Close the open end of a gripper's air cylinder (2,000 grippers a year) in a way that a dealer's workshop can undo with ordinary tools.

Put the datum on the face of the 22 × 1 mm circlip that holds the cap, with z pointing into the cylinder. The bore is 22 mm across up to a shoulder at z 4.2. The body's base, which is a mounting face, lies at z -2.5. The circlip's lugs reach inward to a radius of 7.3 mm. A 19.5 × 1.5 O-ring is to seal the joint.

The piston ends its closing stroke with a 15 mm boss landing at z 4, with no cushion. Air at 7 bar presses outward with 266 N. Temperature is -5 to +60 °C, the air dry.

The cap has to seal, stop the piston and come out again. It is turned from 6061-T6 bar and anodised, since the piston lands on it at every stroke.

The disc is 21.94 mm across and 4 mm thick, which leaves 0.2 mm below the shoulder, so the circlip goes in without forcing the cap. The O-ring's groove has a 19.6 mm floor. In the 22 mm bore that squeezes the 1.5 mm cord to 1.2 mm, or 20 %.

For removal, an M3 screw threads into the outside. A 3.5 mm thread with its tap room and drill point needs nearly 4.8 mm, more than the disc has. An 8 mm hub, 2 mm high, adds the depth and leaves 1.2 mm of solid metal under the piston's landing face. The hub stands well inside the circlip's lugs and ends 0.5 mm short of the mounting face.

CAD program (OpenSCAD, mm):

```openscad
// Sealing cap. The face that bears on the circlip lies on z = 0.

$fn = 96;
eps = 0.01;

M3 = 3;
PITCH = 0.5;
DRILL_POINT = 140;  // floor of blind holes
THREAD_CHAMFER = 0.2;
LEAD_IN = 0.3;
CAP_BORE_D = 22;
CAP_D = CAP_BORE_D - 0.06;
CAP_T = 4;
CAP_GROOVE_D = 19.6;
CAP_GROOVE_W = 2;
CAP_HUB_D = 8;  // stands inside the circlip and short of the base
CAP_HUB_H = 2;
PULLER_DEPTH = 3.5;  // an M3 screw draws the cap out
PULLER_ROOM = 0.8;

function core_d(thread) = thread - PITCH;

function point_length(d) = d / 2 / tan(DRILL_POINT / 2);

// The holes go down from z = 0.
module thread_hole(thread, depth) {
    r = thread / 2;
    rotate_extrude()
        polygon([
            [0, -depth],
            [r, -depth],
            [r, -THREAD_CHAMFER],
            [r + THREAD_CHAMFER + eps, eps],
            [0, eps]
        ]);
}

// A blind hole that ends in the drill's point.
module drilled_hole(d, depth) {
    rotate_extrude()
        polygon([
            [0, -depth - point_length(d)],
            [d / 2, -depth],
            [d / 2, eps],
            [0, eps]
        ]);
}

// A chamfered thread, with its core hole below it.
module blind_thread(thread, depth, room) {
    thread_hole(thread, depth);
    drilled_hole(core_d(thread), depth + room);
}

module ring_groove(inner_d, outer_d, z, width) {
    translate([0, 0, z])
        linear_extrude(width)
            difference() {
                circle(d = outer_d);
                circle(d = inner_d);
            }
}

// The cap and its hub, with their lead-in chamfers.
module body() {
    rotate_extrude()
        polygon([
            [0, -CAP_HUB_H],
            [CAP_HUB_D / 2 - LEAD_IN, -CAP_HUB_H],
            [CAP_HUB_D / 2, -CAP_HUB_H + LEAD_IN],
            [CAP_HUB_D / 2, 0],
            [CAP_D / 2, 0],
            [CAP_D / 2, CAP_T - LEAD_IN],
            [CAP_D / 2 - LEAD_IN, CAP_T],
            [0, CAP_T]
        ]);
}

difference() {
    body();
    ring_groove(CAP_GROOVE_D, CAP_BORE_D, (CAP_T - CAP_GROOVE_W) / 2, CAP_GROOVE_W);
    translate([0, 0, -CAP_HUB_H])
        rotate([180, 0, 0])
            blind_thread(M3, PULLER_DEPTH, PULLER_ROOM);
}
```
